Between a robot's elbow reducer and its forearm sits a crank that must turn freely about the same axis. Your part connects reducer and forearm through the middle of it.

From the reducer's output face, z = 0:
- Reducer output: 26 mm pilot bore 3.5 deep, eight M10 threads on a 55 circle from 22.5°, a sliding 6 mm dowel hole 31 from the axis.
- Crank: two bearings 75 × 95 × 10, from z = 4 to 14 and from 18 to 28, loose on your part.
- Forearm root: 75 mm bore from z = 28.2 to 31, eight holes in line with the M10 threads, a dowel hole 31 from the axis on the opposite side.

The drive's peak is 350 N m. In a runaway, 17 kN acts across the axis at z = -36. No dowel may be pressed into the reducer. Quantity 300 a year.

Eight screws clamp the whole stack, so the journal must not creep under them, and it carries bearing seats. C45 steel, turned in two chuckings, does both.

A collar 82 across and 4 high gives the first inner ring its shoulder. The seat then runs on at 75 mm, 0.015 under size so that the rings slide on. The length is 31: past the second bearing at 28, the last 3 mm centre the forearm root.

The M10 screws pass through in 11 mm holes. At 350 N m they must hold 350 / 0.0275 = 12.7 kN by friction; eight at 30 kN and 0.15 give 36 kN. The runaway bends the root's joint with 17 × 67 = 1,140 N m, about 10 kN on the worst screw, so the joint stays shut.

One dowel is pressed into each face of the journal and slides into its neighbour, which keeps press loads out of the reducer. A 3 mm spigot centres it there, and a 20 mm bore runs through.

CAD program (build123d, mm):

```python
"""Elbow journal."""

import math
from collections import namedtuple
from build123d import *

ARM_V = -103
ROD_V = -44
PITCH = {3: 0.5, 4: 0.7, 5: 0.8, 6: 1, 8: 1.25, 10: 1.5, 12: 1.75, 32: 1.5}
TAP_DRILL = {3: 2.5, 4: 3.3, 5: 4.2, 6: 5, 8: 6.8, 10: 8.5, 12: 10.2, 32: 30.5}
CLEARANCE = {3: 3.4, 4: 4.5, 5: 5.5, 6: 6.6, 8: 9, 10: 11}
POINT = 140  # drill point
LEAD_IN = 0.5
EDGE_BREAK = 0.5
PILOT_PLAY, SLIDING = 0.04, 0.015  # come off every spigot, and lie between a bearing's loose ring and its seat
PORT_D, PORT_PITCH = 10, 1  # grease ports for DIN 908 plugs
DOWEL_D, DOWEL_L = 6, 16
TIGHT = 0.02  # interference of dowels and of a bearing's tight ring; a dowel's sliding hole is as much over
Ring = namedtuple("Ring", "bore outer width")  # a bearing or a lip seal
Bolts = namedtuple("Bolts", "size across angles")  # screws on a bolt circle
Recess = namedtuple("Recess", "on d depth over fit boss spots", defaults=(0, 0, False, 0, ((0, 0),)))  # round cut: depth under its plane, and over it
Window = namedtuple("Window", "on w h r depth over", defaults=(0,))  # cut with four round corners
Holes = namedtuple("Holes", "on spots kind size depth over", defaults=(0,))
Rim = namedtuple("Rim", "on d")  # the broken edge of a round face
Arris = namedtuple("Arris", "on long")  # a straight broken edge, on its plane's x axis


def evenly(count, start=0):
    return tuple(start + 360 * k / count for k in range(count))


def polar(radius, angle):
    return radius * math.cos(math.radians(angle)), radius * math.sin(math.radians(angle))


def spots(circle):
    return tuple(polar(circle.across / 2, angle) for angle in circle.angles)


def top(z, x=0, y=0):
    return Plane((x, y, z), (1, 0, 0), (0, 0, 1))


def bottom(z, x=0, y=0):
    return Plane((x, y, z), (1, 0, 0), (0, 0, -1))


Wave = namedtuple("Wave", "outer pilot output flange back spline cam case_screws out_screws ratio")
ELBOW_GEAR = Wave(138, 113, 86, (25, 37), 57, 81, 14, Bolts(6, 125, evenly(12, 15)), Bolts(10, 55, evenly(8, 22.5)), 160)  # size 32
SPIGOT = 3
ELBOW_FACE = 33
ELBOW_V = ARM_V + ELBOW_FACE + ELBOW_GEAR.flange[1]  # the reducer's output face
PIN_COLLAR_T = 5
ROD_END_B = 16
PIN_SEAT = ROD_END_B / 2 + PIN_COLLAR_T  # from the rod's middle to the face that carries its pin
CRANK_V = ROD_V + PIN_SEAT
CRANK_BEARING, CRANK_SUNK, CRANK_RIB = Ring(75, 95, 10), 2, 4  # a bearing on each side of a rib
JOURNAL_SHOULDER, JOURNAL_PILOT, JOURNAL_BORE, JOURNAL_DOWEL = 82, 26, 20, 31
JOURNAL_STEP = CRANK_V + CRANK_SUNK - ELBOW_V
JOURNAL_L = JOURNAL_STEP + 2 * CRANK_BEARING.width + CRANK_RIB + SPIGOT


def turned(outline, axis=Axis.Z):
    """A solid of revolution from (radius, height) corners."""
    with BuildPart() as solid:
        with BuildSketch(Plane.XZ):
            Polygon(*outline, align=None)
        revolve(axis=axis)
    return solid.part


def drill_depth(holes):
    """How far a hole has its drill's full diameter."""
    return holes.depth + {"tap": 2.5 * PITCH.get(holes.size, 0), "blind port": 3 * PORT_PITCH, "ream": 1.5}.get(holes.kind, 0)


def point(d):
    return d / 2 / math.tan(math.radians(POINT / 2))


def cutter(feature):
    """What one spot of a machined feature takes away. Threads are plain, at the major diameter."""
    if isinstance(feature, Arris):
        with BuildPart() as vee:
            with BuildSketch(Plane.YZ):
                Polygon((0, -EDGE_BREAK), (2 * EDGE_BREAK, EDGE_BREAK), (-2 * EDGE_BREAK, EDGE_BREAK), align=None)
            extrude(amount=feature.long / 2, both=True)
        return vee.part
    if isinstance(feature, Rim):
        r = feature.d / 2
        return turned([(r - 2 * EDGE_BREAK, EDGE_BREAK), (r + EDGE_BREAK, -2 * EDGE_BREAK), (r + EDGE_BREAK, EDGE_BREAK)])
    over, deep = feature.over, -feature.depth
    if isinstance(feature, Window):
        with BuildPart() as window:
            with BuildSketch(top(deep)):
                if 2 * feature.r < feature.h:
                    RectangleRounded(feature.w, feature.h, feature.r)
                else:
                    SlotOverall(feature.w, feature.h)
            extrude(amount=over - deep)
        return window.part
    if isinstance(feature, Recess):
        r, inner = feature.d / 2, feature.boss / 2
        mouth = [(r, -LEAD_IN), (r + LEAD_IN, 0)] if feature.fit and not over else [(r, over)]
        return turned([(inner, deep), (r, deep), *mouth, (inner, over)])
    r = (CLEARANCE[feature.size] if feature.kind == "clear" else feature.size) / 2
    floor = [(0, deep), (r, deep)]
    if feature.kind in ("tap", "blind port", "ream"):
        drill, reach = {"tap": TAP_DRILL.get(feature.size), "blind port": PORT_D - PORT_PITCH, "ream": round(feature.size) - 0.2}[feature.kind], -drill_depth(feature)
        floor = [(0, reach - point(drill)), (drill / 2, reach), (drill / 2, deep), (r, deep)]
    if feature.kind == "drill":
        floor = [(0, deep - point(feature.size)), (r, deep)]
    return turned([*floor, (r, over), (0, over)])


def places(feature):
    return [feature.on.location * Pos(x, y) for x, y in getattr(feature, "spots", ((0, 0),))]


def machine(features):
    """Cuts recesses, windows and holes out of the part that is being built."""
    for feature in features.values():
        tool = cutter(feature)
        add([place * tool for place in places(feature)], mode=Mode.SUBTRACT)


def dowelled(on, *at, slides=False):
    return Holes(on, at, "ream", DOWEL_D + (TIGHT if slides else -TIGHT), DOWEL_L / 2 + 1)


UP = (Align.CENTER, Align.CENTER, Align.MIN)


def spigot(d):
    """A pilot that stands on z = 0, with its lead-in."""
    r = (d - PILOT_PLAY) / 2
    return turned([(0, 0), (r, 0), (r, SPIGOT - LEAD_IN), (r - LEAD_IN, SPIGOT), (0, SPIGOT)])


JOURNAL_CUTS = {
    "screw holes": Holes(top(JOURNAL_L), spots(ELBOW_GEAR.out_screws), "clear", ELBOW_GEAR.out_screws.size, JOURNAL_L),
    "reducer dowel": dowelled(bottom(0), (JOURNAL_DOWEL, 0)),
    "root dowel": dowelled(top(JOURNAL_L), (-JOURNAL_DOWEL, 0)),
}

with BuildPart() as journal:
    Cylinder(JOURNAL_SHOULDER / 2, JOURNAL_STEP, align=UP)
    Cylinder((CRANK_BEARING.bore - SLIDING) / 2, JOURNAL_L, align=UP)
    chamfer(journal.edges().group_by(Axis.Z)[-1], LEAD_IN)
    add(bottom(0) * spigot(JOURNAL_PILOT))
    Hole(JOURNAL_BORE / 2)
    machine(JOURNAL_CUTS)

result = journal.part
```
